The lifting mast of a driverless stacker stands on this part, at the fork end of the welded frame. Sixty are needed a year.

Datum: the frame's rear wall face, measured toward the forks, and the truck's centreline.
- The mast's flat foot plate, 19.05 mm thick, has four 17.5 mm holes: 22.1 mm from the wall at 275 mm each side, and 134.1 mm at 100 mm each side.
- Two lift cylinders press on that foot plate 98.1 mm from the wall, 295 mm each side, with up to 15 kN each. The mast also pushes toward the wall with 10 kN.
- Below are four upright steel cheeks, 12.7 mm thick and 160.1 mm long from the wall. Their inner faces lie 190.1 and 291.1 mm each side of the centreline. Their top edges can be cut to suit.
- Load wheels turn between and beside the cheeks, their tops 70 mm below the mast's foot. The mast is fitted with the truck standing on them, so nothing can be reached or fitted from below.
- Indoor use, painted with the frame.

The part must pass 30 kN from the mast into four cheeks and hold the mast from above only. I choose one flat S355 plate, laser-cut and welded to the cheeks and the rear wall.

It is 160.1 mm long, as the cheeks are, and 607.5 mm wide, flush with the outer cheeks' outside faces. The cylinders' axes at 295 mm then fall within the thickness of those cheeks, so their thrust goes straight down and hardly bends the plate.

Nuts can't be fitted from below, so the four holes are threaded M16 right through. At 19.05 mm the plate holds a full diameter of thread. An M16 x 35 screw through the mast's foot reaches 16 mm into it and ends short of the underside. The 10 kN push is 2.5 kN a screw, about 16 MPa in shear.

The edges of both faces get a 0.5 mm chamfer, because hands meet them.

The model, in build123d:

```python
"""Mast seat. The rear wall's face lies at x = 60.1 and the forks point to -x; the centreline is y = 0, and the plate's underside lies on z = 0."""

from build123d import *

T8 = 7.94
T13 = 12.7
T19 = 19.05
T38 = 38.1
UP = (0, 0, 1)
FORE = (1, 0, 0)
LEFT = (0, 1, 0)
SIDES = (1, -1)  # left, right
PLATE_BREAK = 0.5  # chamfer on the edges of the large plates that a hand meets
HALF = 400  # half the width of the truck's body
MAST_X = -38
RAIL_D = 120
RAIL_BACK = MAST_X + RAIL_D / 2
REAR_X = RAIL_BACK + T38
INNER = HALF - T8
SEAT_END = -100
CHEEK_PITCH = 101
CHEEKS_Y = (INNER - 2 * CHEEK_PITCH, INNER - CHEEK_PITCH)
SEAT_HALF = CHEEKS_Y[1] + T13
FOOT_BOLTS = [(x, s * y) for x, y in ((38, 275), (-74, 100)) for s in SIDES]


def outline(*corners):
    """A sketch through corners (u, v), or (u, v, radius) where one is rounded."""
    with BuildSketch() as sketch:
        Polygon(*[c[:2] for c in corners], align=None)
        for u, v, radius in (c for c in corners if len(c) == 3):
            fillet(sketch.vertices().sort_by_distance((u, v, 0))[0], radius)
    return sketch.sketch


def facing(at, way, across=None):
    """A place whose z axis points that way."""
    return Plane(at, x_dir=across or (LEFT if abs(way[0]) > 0.9 else FORE), z_dir=way).location


def level(points, z):
    return [(x, y, z) for x, y in points]


def bosses(points, d, length, way=UP, mode=Mode.ADD):
    """Feature: round bosses that start at the points."""
    with Locations(*[facing(p, way) for p in points]):
        Cylinder(d / 2, length, align=(Align.CENTER, Align.CENTER, Align.MIN), mode=mode)


def holes(points, d, depth, way=UP):
    """Feature: holes that start at the points and run that way."""
    bosses(points, d, depth, way, Mode.SUBTRACT)


def plate(t, *corners):
    """Feature: a plate of that outline, from z = 0 up."""
    extrude(outline(*corners), t, dir=UP)


def break_edges(part):
    """Feature: a chamfer on the edges of both faces of a plate."""
    faces = part.faces().filter_by(Plane.XY).sort_by(Axis.Z)
    chamfer(faces[0].edges() + faces[-1].edges(), PLATE_BREAK)


def rectangle(u, v, *radius):
    return [(u[0], v[0], *radius), (u[1], v[0], *radius), (u[1], v[1], *radius), (u[0], v[1], *radius)]


with BuildPart() as seat:
    plate(T19, *rectangle((SEAT_END, REAR_X), (-SEAT_HALF, SEAT_HALF)))
    break_edges(seat)
    holes(level(FOOT_BOLTS, 0), 16, T19)

result = seat.part
```
